A removable cover keeps fingers and lint out of the levers at the front of a cloth cutter's sharpener. Depths are forward from the frame's shoulder, heights from the frame's underside, and sides from the mid-plane.

The frame is 59 mm wide at the shoulder. In front of it a block 54 mm wide goes on 8.8 mm forward, and a nose, from 15.5 mm near to 5 mm far, goes on to 21.5 mm, both over the cover's whole height. A plate under the frame reaches 30 mm forward on the near side and 20 mm on the far side.

Two posts with M3 threads end 31.5 mm forward: one 9 mm near and 9 mm up, the other 23.8 mm far and 6 mm up. A third M3 boss, 6.4 mm across, ends 23.5 mm forward, 9 mm near and 71.5 mm up. The levers inside reach 30.7 mm forward.

A sliding leg, 12 mm wide and centred 14 mm far, leaves through the top with its front face 13.2 mm forward. It must not lean forward. A lever stem leaves there too, 16.5 to 25.5 mm near and up to 21.3 mm forward. On the near side a 4 mm pin sticks out 3 mm forward and 46 mm up, and above 72 mm the frame steps 13 mm forward. 3,000 a year.

A shell with this many cut-outs suits die casting at 3,000 a year. It is A380 with 2.5 mm walls, drafted toward the open back, and painted.

The front wall's inside rests on the two lower posts, 31.5 mm forward, which leaves the levers 0.8 mm. Countersunk M3 screws hold it there. The top screw sits in a pocket, because the cover's top slopes down toward the front.

The underside is open, and the plate closes all but a gap in front of it, up to 11.5 mm on the far side. That gap lets in lint and a fingertip, so the cover as drawn doesn't keep them out. It must get a floor 1.5 mm thick, from the far wall to 14 mm near and from the front wall back to 19 mm forward, cut away 0.5 mm clear of the nose. The floor then laps over the plate's edge, 0.3 mm above it, and passes under the far post, whose underside is 2.5 mm up. It is cast with the same draw toward the back. The top wall is milled after casting to a stepped edge that goes round stem, nose and leg. At the leg it stands only 0.2 mm in front, so it also stops the leg from leaning forward. Cast draft couldn't hold that gap. The leg has 1.8 mm on each side, so the cover doesn't guide it sideways.

Two notches in the near wall clear the fixed pin and the frame's forward step.

The part in CadQuery (millimetres):

```python
"""Front cover. X points forward, Y to the far side and Z up.

The frame's shoulder lies at x = 42, its underside at z = 238 and the mid-plane at y = 0.
"""

import cadquery as cq
from math import radians, tan

COLUMN_HALF = 30
FRAME_UNDER = 238
NOSE = 63.5
LAND = 50.8
UPPER_LAND = 55
COVER_REAR = 42
COVER_FRONT = 76
COVER_TOP = 317
COVER_SCREWS, COVER_TOP_SCREW = [(-9, 247), (23.8, 244)], (-9, 309.5)
LEG_X = 51.2
LEG_THICK = 4
LEG_FRONT = LEG_X + LEG_THICK


def outline(points):
    """A sketch through corners (u, v) or (u, v, radius)."""
    corners = [p[:2] for p in points]
    sketch = cq.Sketch().polygon([*corners, corners[0]])
    for u, v, r in (p for p in points if len(p) > 2):
        sketch = sketch.vertices(cq.NearestToPointSelector((u, v, 0))).fillet(r).reset()
    return sketch


def rod(x, way, d, length, draft):
    """A drafted rod on the axis of the top screw, from x along way (1 or -1)."""
    return cq.Workplane(obj=cq.Solid.makeCone(
        d / 2, d / 2 - length * tan(radians(draft)), length,
        cq.Vector(x, *COVER_TOP_SCREW), cq.Vector(way, 0, 0)))


def cover_body(wall):
    half, top, front = COLUMN_HALF + 0.3 - wall, COVER_TOP - wall, COVER_FRONT - wall
    under = FRAME_UNDER + 0.3 - wall * 2
    profile = outline([(half, under), (half, top, 1.5), (-half, top, 1.5), (-half, 256, 8), (-half + (256 - under) / 6, under)])
    body = (
        cq.Workplane("YZ", origin=(COVER_REAR + 0.3, 0, 0))
        .placeSketch(profile)
        .extrude(front - COVER_REAR - 0.3, taper=1)
    )
    for at, out in (((COVER_FRONT, 0, 308), cq.Vector(3, 0, 5)), ((NOSE, -COLUMN_HALF, 0), cq.Vector(1, -8, 0))):  # facets
        plane = cq.Plane(origin=cq.Vector(at) - out.normalized() * wall, normal=out)
        body = body.cut(cq.Workplane(plane).rect(1000, 1000).extrude(100))
    return body


COVER_REBATE = outline([(30, -40), (UPPER_LAND + 0.5, -40), (UPPER_LAND + 0.5, -27), (NOSE + 0.7, -27, 1.6), (NOSE + 0.7, 6.2, 1.6),
                        (LEG_FRONT + 0.2, 6.2), (LEG_FRONT + 0.2, 21.8, 1.6), (LAND + 0.5, 21.8), (LAND + 0.5, 27.4, 1.6), (30, 27.4)])  # milled out of the top wall; the edge left keeps the leg from leaning forward


def front_cover_casting():
    cavity = cover_body(2.5).cut(rod(COVER_FRONT, -1, 11, COVER_FRONT - NOSE - 2, 2))
    rear = cq.Workplane("YZ", origin=(COVER_REAR, 0, 0))
    return (
        cover_body(0)
        .cut(cavity)
        .cut(rod(COVER_FRONT, -1, 6.8, COVER_FRONT - NOSE - 4.5, 2))
        .cut(rod(NOSE - 4, 1, 7.4, 6, 2))
        .cut(rear.center(-27.5, 286).rect(15, 20).extrude(49 - COVER_REAR, taper=2))
        .cut(rear.center(-27.5, 314.5).rect(15, 21).extrude(UPPER_LAND + 0.5 - COVER_REAR, taper=2))
    )


rebate = cq.Workplane("XY", origin=(0, 0, COVER_TOP - 5)).placeSketch(COVER_REBATE).extrude(6)

result = (
    front_cover_casting()
    .cut(rebate)
    .copyWorkplane(cq.Workplane("YZ", origin=(COVER_FRONT, 0, 0)))
    .pushPoints(COVER_SCREWS)
    .cskHole(3.4, 6.8, 90, depth=3)
    .copyWorkplane(cq.Workplane("YZ", origin=(NOSE + 4.5, 0, 0)))
    .pushPoints([COVER_TOP_SCREW])
    .hole(3.4, depth=3)
)
```
